We want a corner brace for a welded track frame, 1,200 a year at four a machine. A 40 mm square cross tube butts against the flat inner wall of a track beam at 90 degrees, with a weld all round. Your brace goes in the corner below the tube, in line with the tube's middle.

Taking that corner as datum, the beam wall carries on down for 72 mm and ends in a free edge. The wall is 4 mm thick. When the machine turns on the spot the track pushes sideways near the ground and tries to fold the beam under the tube, with about 125 N m at this joint. Outdoor use.

The weak place is the thin wall bending around the end of the tube, so the brace should reach as far down that wall as it can. I make both legs 65 mm, which stops 7 mm short of the free edge and leaves room to end the weld.

Plate of 4 mm S235 matches the wall. The 125 N m over a 65 mm leg is 1.9 kN, or 2.7 kN along the slope, and the plate is 46 mm wide there, so the mean stress is about 15 MPa. That force runs from tip to tip, 19 mm outside the middle of the plate's width, and the bending adds 36 MPa at the sloping edge. The 51 MPa there is still far below the steel's yield point of 235 MPa.

The inner corner is cut off by 6 mm to pass over the tube's weld. The two outer tips are left 6 mm blunt, since a sharp point would burn away in welding. It is a flat laser-cut piece, the same either way up, so it can't be fitted wrongly.

The part in build123d (millimetres):

```python
"""Large gusset."""

from build123d import *

GUSSET_T = 4
LARGE_GUSSET = 65
SNIPE = 6


def outline(points):
    """A polygon; a third number rounds that corner."""
    if sum(a[0] * b[1] - a[1] * b[0] for a, b in zip(points, [*points[1:], points[0]])) < 0:
        points = points[::-1]
    with BuildSketch() as sketch:
        Polygon(*[p[:2] for p in points], align=None)
        for p in points:
            if len(p) > 2:
                fillet(sketch.vertices().sort_by_distance((*p[:2], 0))[0], p[2])
    return sketch.sketch


def prism(sketch, start, end, axis="Z", mode=Mode.ADD):
    """Extrudes a sketch along an axis; the sketch has the other two coordinates, in the order x, y, z."""
    plane, way = {"X": (Plane.YZ, 1), "Y": (Plane.XZ, -1), "Z": (Plane.XY, 1)}[axis]
    extrude(plane.offset(way * start) * sketch, amount=end - start, dir=plane.z_dir * way, mode=mode)


def gusset_outline(size):
    """Its corner is sniped to clear the tube's weld."""
    return outline([(SNIPE, 0), (size, 0), (size, SNIPE), (SNIPE, size), (0, size), (0, SNIPE)])


with BuildPart() as gusset:
    prism(gusset_outline(LARGE_GUSSET), 0, GUSSET_T)

result = gusset.part
```
